- Covers the outer end of a robot arm's elbow hub, to keep spatter and dust out of the screw pockets and off the grease plug.
- Hub face: flat and machined, about 182 across. The datum is its centre.
- Under the cover: nine screw pockets within a 110 circle, and a plug in the middle, all below the face.
- Four M4 threads on a 146 circle, at 45° to the arm's length.
- Comes off whenever the joint is greased.
- Carries no load, but moves with the arm, so its weight counts a little.
- Sixty a year.

Since everything to be covered lies below the face, the cap can be a flat disc. It needs no pressing tool, which 60 a year would never pay for.

Aluminium 5052 sheet, 2 mm thick, weighs about 0.12 kg at this size and stands up to hot spatter, where a plastic lid would melt. The diameter is 170: well past the 110 circle of pockets, 12 mm beyond the screw circle, and about 6 mm inside the hub's edge, so the rim does not stick out if the cap sits slightly off centre.

Four 4.5 holes take M4 button screws, whose heads stand about 2 mm proud. Four screws are quick to undo for greasing.

The disc is laser-cut, tumbled to take the edge off for bare hands, and powder-coated.

CAD program (CadQuery, mm):

```python
"""Elbow cap."""

import math
import cadquery as cq


def polar(radius, angle, about=(0, 0)):
    return about[0] + radius * math.cos(math.radians(angle)), about[1] + radius * math.sin(math.radians(angle))


def ring(d, count, first=0, about=(0, 0)):
    return [polar(d / 2, first + 360 * k / count, about) for k in range(count)]


CLEAR = {3: 3.4, 4: 4.5, 5: 5.5, 6: 6.6, 8: 9, 10: 11, 12: 13.5, 16: 17.5, 20: 22}  # ISO 273, medium
SHEET = 2
HUB_D = (214, 184)
CAP_SCREWS_AT = (ring(176, 4, 45), ring(146, 4, 45))

d = HUB_D[1]
screws = CAP_SCREWS_AT[1]

cap = (
    cq.Workplane("YZ")
    .workplane(offset=-SHEET)
    .circle((d - 14) / 2)
    .pushPoints(screws)
    .circle(CLEAR[4] / 2)
    .extrude(SHEET)
)

result = cap
```
